The owner of a robotic mower sets the cutting height with this hand control on the deck. Heights are from the deck's top face.

- Sits on a 14 mm shaft that ends at +6 mm. The shaft has a central hole of 8.9 mm down to −2 mm, and three slots 2.25 mm wide, 120° apart, open upward from +1 mm.
- The floor of that hole is 3 mm thick with a 4.5 mm hole through it, reachable from below.
- An O-ring lies round the shaft in a deck groove 17.2 mm across, open at the top; it must be kept in.
- Seven ticks on the deck, 45° apart, start 40.5 mm from the axis and must stay visible. The chosen tick is in line with one slot.
- Must pass 3 N m, from wet or gloved hands.
- Sun, rain and grass juice; 30,000 a year.

Grip comes first. Three lobes reaching 37 mm from the axis let a wet hand push on flanks instead of relying on friction. The skirt under them has a radius of 39 mm and stops short of the ticks. A sunk pointer on one lobe shows the setting.

ASA stands the sun. The knob is moulded as a hollow shell with a wall of 2.2 mm, so the thick lobes do not sink.

Inside, three dogs enter the shaft's slots: two are 2 mm thick, and the one under the pointer 3 mm. At 3 N m each carries 3 / 0.0057 / 3 = 175 N on about 12 mm², or 15 MPa, which ASA bears. With three dogs alike, the knob also goes on 120° out either way, and its pointer then reads 2.7 ticks wrong. The 3 mm dog cannot enter a slot of 2.25 mm, so the knob fits one way only. For this the shaft's designer is asked to widen the slot in line with the chosen tick to 3.25 mm, which leaves that dog the same play as the others. Until that is done, the knob does not go on at all.

An 8.7 mm spigot centres the knob in the shaft. It is cored 3.1 mm for a thread-forming screw from below, so no screw shows on top.

A sleeve, 18 mm outside and 14.8 mm inside at its foot, stands on the deck and closes the O-ring's groove. Its land outside the groove is only 0.4 mm wide.

The model, in CadQuery:

```python
"""Knob."""

import math
import cadquery as cq

LEAST_DRAFT = 0.6
SMALL_CORNER_R = 1.2
PILOT_D = 3.1
DECK_Z = 213
KNOB_R = 39
KNOB_TOP = 24
LOBES = 3
LOBE_R = 37
LOBE_W = 19
WAIST_R = 17
STEM_D = 14
STEM_SEAT_Z = 211
SPIGOT_D = 8.7
DOG_T = 2
KEY_DOG_T = 3  # under the pointer; its slot in the shaft must be 3.25 wide
DOG_Z = 214


def lean(height, draft=LEAST_DRAFT):
    return abs(height) * math.tan(math.radians(draft))


def polar(r, angle):
    return r * math.cos(math.radians(angle)), r * math.sin(math.radians(angle))


def outline(corners, z=0.0, inset=0.0):
    """A closed outline with rounded corners at height z, set in by inset."""
    points = [cq.Vector(x, y, z) for x, y, _ in corners]
    hand = math.copysign(1, sum(a.cross(b).z for a, b in zip(points, points[1:] + points[:1])))
    ends, edges = [], []
    for k, point in enumerate(points):
        before = (point - points[k - 1]).normalized()
        after = (points[(k + 1) % len(points)] - point).normalized()
        bend = math.atan2(before.cross(after).z, before.dot(after))
        point = point + cq.Vector(0, 0, hand).cross(before + after) * (inset / (1 + before.dot(after)))
        radius = corners[k][2] and max(corners[k][2] - inset * math.copysign(1, bend * hand), 0.6)
        reach = radius * math.tan(abs(bend) / 2)
        ends.append((point - before * reach, before, point + after * reach, radius))
    for k, (start, way, end, radius) in enumerate(ends):
        edges.append(cq.Edge.makeLine(ends[k - 1][2], start))
        if radius:
            edges.append(cq.Edge.makeTangentArc(start, way, end))
    return cq.Wire.assembleEdges(edges)


def stacked(corners, levels):
    """One outline lofted through levels (z, inset)."""
    return cq.Solid.makeLoft([outline(corners, z, inset) for z, inset in levels], True)


def peg(d, root, tip):
    """A boss or cored hole along z, d across at its tip and wider at its root."""
    return cq.Solid.makeCone(
        d / 2 + lean(tip - root), d / 2, abs(tip - root),
        cq.Vector(0, 0, root), cq.Vector(0, 0, math.copysign(1, tip - root)),
    )


def cored(d, mouth, floor):
    """A moulded hole with just enough draft, d across where a screw grips."""
    return peg(d - 2 * lean(abs(floor - mouth) - 6), mouth, floor)


def rib(a, b, root, tip, thick):
    """A rib along x from a to b, thick at its tip."""
    spread = 2 * lean(root - tip)
    return (
        cq.Workplane(origin=((a + b) / 2, 0, tip))
        .rect(b - a, thick)
        .workplane(offset=root - tip)
        .rect(b - a + spread, thick + spread)
        .loft(ruled=True)
    )


def turned(profile):
    """A profile (r, z) or (r, z, corner radius) revolved about z."""
    wire = outline([(*p, 0)[:3] for p in profile]).moved(cq.Location(cq.Plane.named("XZ")))
    return cq.Solid.revolve(wire, [], 360, cq.Vector(0, 0, 0), cq.Vector(0, 0, 1))


def knob_body(inset):
    star = []
    for k in range(LOBES):
        place = cq.Location((0, 0, 0), (0, 0, 1), 360 * k / LOBES)
        for x, y, r in (
            (LOBE_R, -LOBE_W / 2 + 0.5, 8),
            (LOBE_R, LOBE_W / 2 - 0.5, 8),
            (*polar(WAIST_R - 3, 180 / LOBES), 18),
        ):
            star.append((*(place * cq.Location((x, y, 0))).toTuple()[0][:2], r))
    lobes = stacked(star, [
        (1, inset),
        (KNOB_TOP - 4.5 - inset * 0.4, 0.7 + inset),
        (KNOB_TOP - 1 - inset, 3.4 + inset * 0.6),
    ])
    skirt = turned([
        (0, 0.5 - inset),
        (KNOB_R - inset, 0.5 - inset),
        (KNOB_R - 0.1 - inset, 3.4 - inset, 1.0 - inset * 0.3),
        (10, 5.6 - inset),
        (0, 5.6 - inset),
    ])
    # The lobes meet the conical skirt in the only edges that are neither straight nor circular
    body = (
        cq.Workplane(obj=lobes)
        .union(skirt)
        .edges()
        .filter(lambda e: e.geomType() not in ("LINE", "CIRCLE") and e.Center().z < 5.6 - inset)
        .fillet(SMALL_CORNER_R - 0.1 + inset)
    )
    if inset:
        body = body.faces(">Z").edges().fillet(SMALL_CORNER_R)
    return body


top = KNOB_TOP - 1
recesses = (
    cq.Workplane(origin=(0, 0, top))
    .circle(7)
    .polarArray(21, 0, 360, LOBES)
    .slot2D(19, 7)
    .extrude(-0.7, taper=35)
)
# the pointer to the deck's ticks
pointer = (
    cq.Workplane(origin=(LOBE_R - 5, 0, top))
    .rect(9, 2)
    .extrude(-0.7, taper=35)
    .rotate((0, 0, 0), (0, 0, 1), 360 / LOBES)
)
knob = knob_body(0).cut(recesses.union(pointer)).cut(knob_body(2.2))

# Thrust sleeve, spigot, and three dogs that drive the shaft; the thicker one lets the knob on one way only
knob = (
    knob.union(peg(STEM_D + 4, top - 1.5, 0))
    .cut(peg(STEM_D + 0.4, 0, top - 2.4))
    .union(peg(SPIGOT_D, top - 1.5, STEM_SEAT_Z - DECK_Z))
)
for k in range(LOBES):
    dog = rib(3, STEM_D / 2 + 1, top - 1.5, DOG_Z - DECK_Z + 0.3, KEY_DOG_T if k == 1 else DOG_T)
    knob = knob.union(dog.rotate((0, 0, 0), (0, 0, 1), 360 * k / LOBES))
knob = knob.cut(cored(PILOT_D, STEM_SEAT_Z - DECK_Z, top - 3))

result = knob
```
